We need the plate that carries a robot arm on top of a cart's four posts, 200 a year.

Datum is the cart's centre line, x to the right and y to the rear. The posts are 40 square with M8 threads in their ends, at x ±100 and y −110 and 298.8. The arm's foot is 149 across and stands at (65, 234), with four M8 screws on a 132 circle at 45° and two 6 mm dowels on that circle, fore and aft. Its leads drop through the middle in a 5 mm bundle. A 22 mm hose slides through at (−60, 256).

Covers stand on M4 posts at (±132, −120), (±132, −70), (±132, 140), (±132, 294) and (−132, 254). An earth lug and a cable clip each need an M4 thread, at (−80, 170) and (10, 244).

The arm tilts its foot with up to 150 N m, any way. The side panels' inner faces are at x ±156.8 and the rear panel's at y 318.8.

This is a flat part with many holes, so I laser-cut it from steel plate, then drill and tap it in a jig and paint it. The threads, the dowel holes and a 15 mm spot round the earth thread on the underside are masked, as the earth lug must lie on bare steel. At 12.7 mm it offers the foot's M8 screws over 1.5 diameters of thread, without nuts below.

The weakest section runs fore and aft through the foot's centre. Between the front opening and the rear edge it keeps 188 − 60 − 12 = 116 mm. Its modulus is 116 × 12.7²/6 = 3,120 mm³, so 150 N m gives 48 MPa.

One post's screw lies 73.6 from the foot's centre, just under the foot's edge, so all four post screws are countersunk flush. The foot's dowel holes are reamed. The leads get a 60 mm hole and the hose a 50 mm one, so neither rubs on steel.

An opening of 180 × 220 between the front posts and the foot takes out 3.9 kg where little load passes. The outline is 284 × 450.

The part in CadQuery (millimetres):

```python
"""Arm plate."""

import cadquery as cq

J1_X = 65
J1_Y = 234
FOOT_PCD = 132
REAR_Y = 320
PANEL_T = 1.21
POST, POST_X, POST_FRONT, PLATE_T = 40, 100, -110, 12.7
POST_REAR = REAR_Y - PANEL_T - POST / 2
POSTS = [(x, y) for x in (-POST_X, POST_X) for y in (POST_FRONT, POST_REAR)]
CONSOLE_POSTS = [(-132, -120), (132, -120)]
DECK_POSTS = [(-132, -70), (132, -70), (-132, 140), (132, 140)]
DECK_END_POSTS, CORNER_POSTS = [(-132, 254)], [(132, 294), (-132, 294)]
HOSE_PLATE = (-60, 256)
P_CLIPS = {22: (12, 1.4, 5.3, 19, 25), 4: (10, 1.2, 4.4, 10, 15)}  # by bore: width, thickness, hole, out to the screw, out to the end
FEED_CLIP, FEED_CLIP_D = (J1_X - 55, J1_Y), 4  # under the arm plate; its screw draws it shut on the arm's four leads
PLATE_EARTH = (-80, 170)
CLEARANCE = {2.5: 2.9, 3: 3.4, 4: 4.5, 5: 5.5, 6: 6.6, 8: 9, 12: 13}
SINK = 2.24  # ISO 10642: head over thread

FEED_CLIP_SCREW = (FEED_CLIP[0], FEED_CLIP[1] + P_CLIPS[FEED_CLIP_D][3])

front, rear = POST_FRONT - 22, REAR_Y - 2

window = (
    cq.Workplane("XY", origin=(0, 20, 0))
    .rect(180, 220)
    .extrude(PLATE_T)
    .edges("|Z")
    .fillet(25)
)

plate = (
    cq.Workplane("XY", origin=(0, (front + rear) / 2, 0))
    .rect(284, rear - front)
    .extrude(PLATE_T)
    .edges("|Z and <Y")
    .fillet(8)
    .edges("|Z and >Y")
    .fillet(16)
    .cut(window)
)

# openings and holes about the arm's first joint
plate = (
    plate.faces(">Z")
    .workplane(origin=(J1_X, J1_Y, PLATE_T))
    .hole(60)
    .polarArray(FOOT_PCD / 2, 45, 360, 4)
    .hole(8)
    .faces(">Z")
    .workplane(origin=(J1_X, J1_Y, PLATE_T))
    .pushPoints([(0, FOOT_PCD / 2), (0, -FOOT_PCD / 2)])
    .hole(6)
)

# hose opening, posts and screws
plate = (
    plate.faces(">Z")
    .workplane(origin=(0, 0, PLATE_T))
    .pushPoints([HOSE_PLATE])
    .hole(50)
    .pushPoints(POSTS)
    .cskHole(CLEARANCE[8], SINK * 8, 90)
    .pushPoints(CONSOLE_POSTS + DECK_POSTS + DECK_END_POSTS + CORNER_POSTS)
    .hole(CLEARANCE[4])
    .pushPoints([PLATE_EARTH, FEED_CLIP_SCREW])
    .hole(4)
)

result = plate
```
